First of three jaws that grip pipe of 100 to 610 mm in a hollow welding chuck. Radii are from the chuck's axis, depths behind its face.

- Way: from 312.5 to 450 mm radius. Two ribs, 29 mm apart, have their backs at 10 mm depth. Hard strips on them, 31 mm apart, stand 6 mm in front of the face. Behind the ribs there is room 43 mm wide, to 26 mm depth.
- Drive: a spiral ridge, 15 mm pitch and 7.2 mm wide, between about 345 and 425 mm radius. Its top is at 18.5 mm depth and its groove's floor at 25.5 mm. Seen from the front, its radius grows anticlockwise. At 50 mm tip radius, groove middles meet this jaw at 370, 385 and 400 mm.
- Load: radial, swinging between 10 and 43 kN once a turn, millions of times.
- Marks on the strips at 340 and 425 mm radius should show the range's ends.
- The fitter must tell it from the other two. Its way is marked with one dot at the rim, the others with two and three.
- Welding current passes through. 30 a year.

Length comes from the smallest pipe. With the tip at 50 mm, teeth must still reach the spiral, so the jaw is 365 mm long and its tail ends at 415 mm. Twenty teeth at 15 mm pitch start 65 mm from the tip. On 610 mm pipe the first ones stand at 370, 385 and 400 mm.

The teeth are 7.4 mm wide in 7.8 mm grooves, with flanks curved to clear the spiral's smallest and largest turns. Their roots have a 1 mm radius because the load swings.

I mill the jaw from 16MnCr5 and case harden it for a hard skin on a tough core. Then the side grooves are ground to 0.03 mm play per face, and so is the gripping face. That face leans back 0.15 mm toward the rear, so it lies flat once clamping has tipped the jaw. Grooves and gripping face stay bare for the current.

Side lines 120 and 290 mm from the tip meet the strips' marks at 610 and 100 mm. One dot on the tail names the jaw.

The part in build123d (millimetres):

```python
"""Jaw 1. x = 0 is the front edge of the gripping face, not the chuck's axis, and x runs outward; z = 0 is the chuck's face, positive to the front."""

from math import cos, pi, radians, sin, sqrt
from build123d import *

EDGE = 1  # chamfer of outer edges and lead-ins
RIB_IN = 14.5
RIB_Z = -10
LEAD_L, LEAD_W = 5, 1  # lead-ins at the outer ends of the ribs and at the mouths of the jaws' grooves
DOT_D = 4
DOT_DEEP = 2
DOT_PITCH = 9
JAW_DOTS_Z = 25
STRIP_TOP = 6
MARKS, MARK_DEEP = (340, 425), 0.4  # two index lines across each strip
GRIP_MIN = 100
GRIP_MAX = 610
JAW_L, JAW_W, JAW_TOP, JAW_BACK = 365, 42, 43, -18
BLOCK_L, BLOCK_TOP, STEP_R, JAW_CORNER = 92, 86, 5, 2
WAY_PLAY = 0.03  # at each face of a groove
GROOVE_FLOOR, GROOVE = RIB_IN - WAY_PLAY, (RIB_Z - WAY_PLAY, STRIP_TOP + WAY_PLAY)
BACK_TAPER = 0.15  # the gripping face falls back by this toward the rear, and lies flat on the work once clamping has tipped and bent the jaw
LIMITS, LIMIT_TOP = (MARKS[1] - GRIP_MAX / 2, MARKS[0] - GRIP_MIN / 2), 18  # lines on the sides that meet the strips' index lines at the ends of the range
SERRATIONS, SERRATION_D, SERRATION_DEEP = range(16, 80, 12), 6, 1
TOOTH_W, TOOTH_Z, FIRST_TOOTH = 7.4, -25, (65, 70, 75)  # the jaws differ by a third of the pitch, so that the spiral takes them in their order
TOOTH_ROUND_R, TOOTH_HOLLOW_R = 345, 427  # they clear the smallest and the largest turn of the spiral; milled before hardening and not ground
PITCH = 15
ROOT_R, TIP_CHAMFER = 1, 0.7  # of the spiral's ridge and the jaws' teeth alike: round roots bear the load that swings once a turn, and the tips clear them
DOWN = (Align.CENTER, Align.CENTER, Align.MAX)


def polar(r, angle):
    return r * cos(radians(angle)), r * sin(radians(angle))


def facing(z, way=1, at=(0, 0)):
    """A plane across the bore axis that looks to the front (1) or to the back (-1)."""
    return Plane((*at, z), x_dir=(1, 0, 0), z_dir=(0, 0, way))


def radial(angle, r, z):
    """A plane that looks outward along a radius; its y is the bore axis."""
    return Plane((*polar(r, angle), z), x_dir=(*polar(1, angle + 90), 0), z_dir=(*polar(1, angle), 0))


def dots(number):
    """Where the dots of that jaw or way lie, across it."""
    return [(k - (number - 1) / 2) * DOT_PITCH for k in range(number)]


def jaw_teeth(number):
    return [FIRST_TOOTH[number - 1] + k * PITCH for k in range((JAW_L - FIRST_TOOTH[number - 1] - 5) // PITCH + 1)]


def jaw_outline():
    with BuildSketch() as outline:
        Polygon((BACK_TAPER, JAW_BACK), (JAW_L, JAW_BACK), (JAW_L, JAW_TOP), (BLOCK_L, JAW_TOP), (BLOCK_L, BLOCK_TOP), (0, BLOCK_TOP), align=None)
        fillet(outline.vertices().sort_by_distance((BLOCK_L, JAW_TOP))[0], STEP_R)
        fillet([outline.vertices().sort_by_distance(corner)[0] for corner in ((BLOCK_L, BLOCK_TOP), (JAW_L, JAW_TOP))], JAW_CORNER)
    return outline.sketch


number = 1

with BuildPart() as jaw:
    with BuildSketch(Plane.XZ):
        add(jaw_outline())
    extrude(amount=JAW_W / 2, both=True)
    chamfer([e for e in jaw.edges() if abs(e.center().Y) > JAW_W / 2 - EDGE and e.center().X > EDGE and e.center().Z > JAW_BACK + EDGE], EDGE)
    # Curved teeth; their centres lie beside the jaw's middle by the spiral's lead over 2 pi
    with BuildSketch(facing(JAW_BACK), mode=Mode.PRIVATE) as tooth:
        Rectangle(PITCH, JAW_W)
        with Locations((TOOTH_W / 2 - TOOTH_ROUND_R, PITCH / 2 / pi)):
            Circle(TOOTH_ROUND_R, mode=Mode.INTERSECT)
        with Locations((-TOOTH_W / 2 - TOOTH_HOLLOW_R, PITCH / 2 / pi)):
            Circle(TOOTH_HOLLOW_R, mode=Mode.SUBTRACT)
    with BuildSketch(facing(JAW_BACK)):
        with Locations([(x, 0) for x in jaw_teeth(number)]):
            add(tooth.sketch_local)
    extrude(amount=TOOTH_Z - JAW_BACK)
    fillet(jaw.edges().filter_by(GeomType.CIRCLE).filter_by_position(Axis.Z, JAW_BACK, JAW_BACK), ROOT_R)
    chamfer(jaw.edges().filter_by(GeomType.CIRCLE).group_by(Axis.Z)[0], TIP_CHAMFER)
    # A groove along each side for rib and strip, flared at the nose, and serrations across the gripping face
    low, high = GROOVE
    with BuildSketch(Plane.XZ.offset(GROOVE_FLOOR), Plane.XZ.offset(-JAW_W / 2)):
        Polygon((0, low - LEAD_W), (LEAD_L, low), (JAW_L, low), (JAW_L, high), (LEAD_L, high), (0, high + LEAD_W), align=None)
    extrude(amount=JAW_W / 2 - GROOVE_FLOOR, mode=Mode.SUBTRACT)
    with Locations([(SERRATION_DEEP - SERRATION_D / 2, 0, z) for z in SERRATIONS]):
        Cylinder(SERRATION_D / 2, JAW_W, rotation=(90, 0, 0), mode=Mode.SUBTRACT)
    # Limit lines on both sides, and the jaw's dots on its tail
    with BuildSketch(facing(STRIP_TOP)):
        with Locations([(x, side * JAW_W / 2) for x in LIMITS for side in (1, -1)]):
            Rectangle(MARK_DEEP * sqrt(2), MARK_DEEP * sqrt(2), rotation=45)
    extrude(amount=LIMIT_TOP - STRIP_TOP, mode=Mode.SUBTRACT)
    with Locations([radial(0, JAW_L, JAW_DOTS_Z).location * Pos(y, 0) for y in dots(number)]):
        Cylinder(DOT_D / 2, DOT_DEEP, align=DOWN, mode=Mode.SUBTRACT)

result = jaw.part
```
